In our wire terminal a moving piece is drawn up by an M3 x 0.5 screw and presses the wire against a fixed bar. Please design that piece; 200,000 are needed a year.

Heights are from the board, distances from the screw's axis. The bar is 2.3 wide and lies from 7.7 to 8.5 high, and the screw's tip stands on its top. The wire, up to 2.5 mm² and down to 0.2 mm², comes from the front.

The piece runs in a plastic pocket 4.48 wide and 4.6 deep, from 3.5 to 13.95 high, which must keep it from turning. In front, a shaft reaches 3.55 from the axis, 1.5 to one side and 2.24 to the other, from 1.1 to 9.5 high. The wire entry's lower edge is at 4.3, and no wire may slip in underneath when the piece is up.

At 0.5 N m the screw pulls with 830 N. Cabinet air, -20 to +50 °C.

The pull has to go round the bar, so the piece is a closed loop: floor under the wire, two walls, and a roof that is the nut. At 200,000 a year I fold it from 0.8 mm steel strip in a progressive die.

It is 4.2 wide and 4.4 mm deep, which the pocket guides without letting it turn. The window is 2.6 mm wide and opens 3.4 mm under the bar. The strip's two ends lap to make a roof 1.65 mm thick. The thread goes through both and on down the walls, 5.3 mm in all, for more grip than the roof alone gives.

The walls carry 830 / 6.6 = 126 MPa. The floor bends with about 575 MPa, too much for soft DC01, so the piece is case hardened and then zinc plated. Hydrogen from the plating bath can crack hardened steel under a standing pull, so the pieces are baked at about 200 °C within four hours of plating, before they are passivated.

A tongue bent down from the floor hangs in the front shaft. With the cage fully up it leaves only 0.2 mm open below.

The model, in FreeCAD:

```python
"""Cage. Strip folded into a loop: the floor presses the wire against the bar, the two lapped ends are the nut."""

import math

import FreeCAD as App
import Part
from FreeCAD import Vector

PLAY = 0.1  # a side, on mouldings
MOUTH, OPENING = 4.3, 3.4
BAR_T = 0.8
BAR_Z = MOUTH + OPENING
CAGE_W, CAGE_D, CAGE_T, CAGE_R, LAP_GAP, TAP_DEPTH = 4.2, 4.4, 0.8, 0.4, 0.05, 5.3
WINDOW = CAGE_W - 2 * CAGE_T
ROOF_Z = BAR_Z + BAR_T + 3 * PLAY
CAGE_TOP = ROOF_Z + 2 * CAGE_T + LAP_GAP
STROKE = OPENING - PLAY  # until the bar's edges meet the cage's bends
APRON_Y, APRON_Z = CAGE_D / 2 + CAGE_R + CAGE_T, MOUTH - STROKE + 2 * PLAY
THREAD = 3


def profile(corners):
    """Face with right-angled corners, each a point and its radius; the first one is sharp."""
    first = start = corners[0][0]
    edges = []
    for (before, _), (corner, radius), (after, _) in zip(corners, corners[1:], corners[2:] + corners[:1]):
        back = (before - corner).normalize() * radius
        ahead = (after - corner).normalize() * radius
        edges.append(Part.LineSegment(start, corner + back).toShape())
        if radius:
            middle = corner + (back + ahead) * (1 - math.sqrt(0.5))
            edges.append(Part.Arc(corner + back, middle, corner + ahead).toShape())
        start = corner + ahead
    edges.append(Part.LineSegment(start, first).toShape())
    return Part.Face(Part.Wire(edges))


side, inside, outer_r = CAGE_W / 2, WINDOW / 2, CAGE_R + CAGE_T
flat = inside - CAGE_R  # half the floor's width between its bends
front = -CAGE_D / 2

loop = profile([
    (Vector(flat, front, ROOF_Z), 0),
    (Vector(-inside, front, ROOF_Z), CAGE_R),
    (Vector(-inside, front, MOUTH), CAGE_R),
    (Vector(inside, front, MOUTH), CAGE_R),
    (Vector(inside, front, CAGE_TOP - CAGE_T), CAGE_R),
    (Vector(-side, front, CAGE_TOP - CAGE_T), 0),
    (Vector(-side, front, CAGE_TOP), 0),
    (Vector(side, front, CAGE_TOP), outer_r),
    (Vector(side, front, MOUTH - CAGE_T), outer_r),
    (Vector(-side, front, MOUTH - CAGE_T), outer_r),
    (Vector(-side, front, ROOF_Z + CAGE_T), outer_r),
    (Vector(flat, front, ROOF_Z + CAGE_T), 0),
]).extrude(Vector(0, CAGE_D, 0))

# the apron shuts the entry under the rising floor
apron = profile([
    (Vector(-flat, 0, MOUTH), 0),
    (Vector(-flat, -APRON_Y, MOUTH), outer_r),
    (Vector(-flat, -APRON_Y, APRON_Z), 0),
    (Vector(-flat, CAGE_T - APRON_Y, APRON_Z), 0),
    (Vector(-flat, CAGE_T - APRON_Y, MOUTH - CAGE_T), CAGE_R),
    (Vector(-flat, 0, MOUTH - CAGE_T), 0),
]).extrude(Vector(2 * flat, 0, 0))
plate = Part.makeBox(WINDOW, CAGE_T, MOUTH - outer_r - APRON_Z, Vector(-inside, -APRON_Y, APRON_Z))

cage = loop.multiFuse([apron, plate]).removeSplitter()

# the thread runs on down both walls
cage = cage.cut(Part.makeCylinder(THREAD / 2, TAP_DEPTH, Vector(0, 0, CAGE_TOP - TAP_DEPTH)))

result = cage
Part.show(result)
```
